A plastic cover, 33 x 17 x 2.7 mm with 1 mm chamfers on its corners, is swung to a dial in an open pocket, then pushed into its housing. This fixed piece guides it on both ways.

Datum: x outward from the dial, z = 0 on the nest's top, level with the housing's inner floor.

- Housing: middle (-100, 0), outer side x = -91, 5 high above z = 0. Its opening for the cover flares by 0.6 a side. The nest ends at x = -78. Both pass by as the dial turns.
- Pocket: swings about (-45, 50), its floor at z = 0.3. The middle of the cover's far end runs at radius 66.5, its corners at 66.9. It stops with the cover across the way, middle (-45, 0); the pocket's edge is then at x = -53.2.
- Two pusher tines, 3 wide, travel inward at y = ±8.
- Support: shimmed pillar top at z = -4.5, M3 at (-56, -37) and (-56, -67).
- A jam gives 100 N. Millions of covers a year.

One plate does both jobs, so fence and channel can't drift apart. A curved fence at radius 67.3 runs 0.8 mm outside the middle of the cover's end and 0.4 mm outside its corners, and holds it in the open pocket. Two 4 mm slots let the tines through.

The channel opens 34.6 mm wide and closes to 33.3 over 12 mm, so a cover that arrives slightly skewed is straightened. Its floor lies at z = 0.15, halfway between pocket and housing: the cover steps down twice and never meets an edge.

Two cheeks reach on to x = -89.5, 1.5 mm short of the housing. Their undersides are at z = 0.5, so the nest passes beneath them, while the plate itself stops at x = -75.

In a jam, 100 N act 52 mm from the screws' middle. That loads one screw with 100 x 52 / 30 + 50 = 223 N sideways, against about 300 N of friction if an M3 clamps with 2 kN.

Sliding wear decides the material: 42CrMo4, milled to 9.5 mm thick.

The part in CadQuery (millimetres):

```python
"""Bridge. Its curved fence keeps the cover in the swinging pocket. A flared channel then takes it, and guides both its ends up to the housing.
Cover and housing lie 0.3 out of line at most, and their lead-ins take 1.6."""

import math
import cadquery as cq

CLEARANCE = {3: 3.4, 4: 4.5, 5: 5.5, 6: 6.6, 8: 9, 10: 11, 12: 13.5}  # ISO 273
COUNTERBORE = {3: 6.5, 4: 8, 5: 10, 6: 11, 8: 15}


def pair(half, middle=0):
    return (middle - half, middle + half)


BLOCK_W = 18
POLE_PITCH = 8
COMB_L = 33
COMB_W = 17
REACH = 100
SHIFT = 50
SWING = 90
SWING_X = {"housing": 0, "cover": -45}
TINE_YS = pair(POLE_PITCH)
TINE_SLOT = 4
BRIDGE_X, BRIDGE_Y, BRIDGE_Z, BRIDGE_TOP = -75, (-75, 25), -4.5, 5
CHEEK_X, CHEEK_Z = BLOCK_W / 2 + 1.5 - REACH, 0.5  # the bridge's side guides reach over the nest, up to the housing
PILLAR_AT = (-56, -52)
PILLAR_SCREWS = pair(15)
STEP = 0.15  # parts step down so far at each gap of their way
TRACK_PLAY = 0.3
TRACK_GAP = 0.8


def block(xs, ys, zs):
    """A box between two x, two y and two z."""
    return (
        cq.Workplane("XY")
        .box(abs(xs[1] - xs[0]), abs(ys[1] - ys[0]), abs(zs[1] - zs[0]))
        .translate((sum(xs) / 2, sum(ys) / 2, sum(zs) / 2))
    )


BRIDGE_SCREWS = [(PILLAR_AT[0], PILLAR_AT[1] + y) for y in PILLAR_SCREWS]

pivot_x = SWING_X["cover"]
fence, mouth, half = SHIFT + COMB_L / 2 + TRACK_GAP, pivot_x - COMB_W / 2, (COMB_L + TRACK_PLAY) / 2
channel = [(CHEEK_X, half), (mouth - 12, half), (mouth, fence - SHIFT), (pivot_x, fence - SHIFT)]
corner = 3.3


def on_fence(angle):
    """The point of the curved fence at an angle about the pivot."""
    a = math.radians(angle)
    return (pivot_x + fence * math.cos(a), SHIFT + fence * math.sin(a))


sweep = SWING - 24
end = on_fence(-90 + sweep)

result = (
    cq.Workplane("XY", origin=(0, 0, BRIDGE_Z))
    .moveTo(pivot_x, SHIFT - fence)
    .threePointArc(on_fence(-90 + sweep / 2), end)
    .lineTo(end[0] + 10, end[1] - 4)
    .lineTo(pivot_x + 1, BRIDGE_Y[0])
    .lineTo(BRIDGE_X + 5, BRIDGE_Y[0])
    .lineTo(CHEEK_X, -BRIDGE_Y[1])
    .lineTo(CHEEK_X, BRIDGE_Y[1])
    .lineTo(mouth, BRIDGE_Y[1])
    .lineTo(mouth, SHIFT - fence + corner)
    .tangentArcPoint((corner, -corner))
    .close()
    .extrude(BRIDGE_TOP - BRIDGE_Z)
)
result = result.cut(
    cq.Workplane("XY", origin=(0, 0, STEP))
    .polyline([*channel, *((x, -y) for x, y in channel[::-1])])
    .close()
    .extrude(BRIDGE_TOP)
)
for y in TINE_YS:
    result = result.cut(block((pivot_x, REACH), pair(TINE_SLOT / 2, y), (STEP, BRIDGE_TOP)))
result = result.cut(block((CHEEK_X, BRIDGE_X), BRIDGE_Y, (BRIDGE_Z, CHEEK_Z)))
result = (
    result.copyWorkplane(cq.Workplane("XY", origin=(0, 0, BRIDGE_TOP)))
    .pushPoints(BRIDGE_SCREWS)
    .cboreHole(CLEARANCE[3], COUNTERBORE[3], BRIDGE_TOP)
)
```
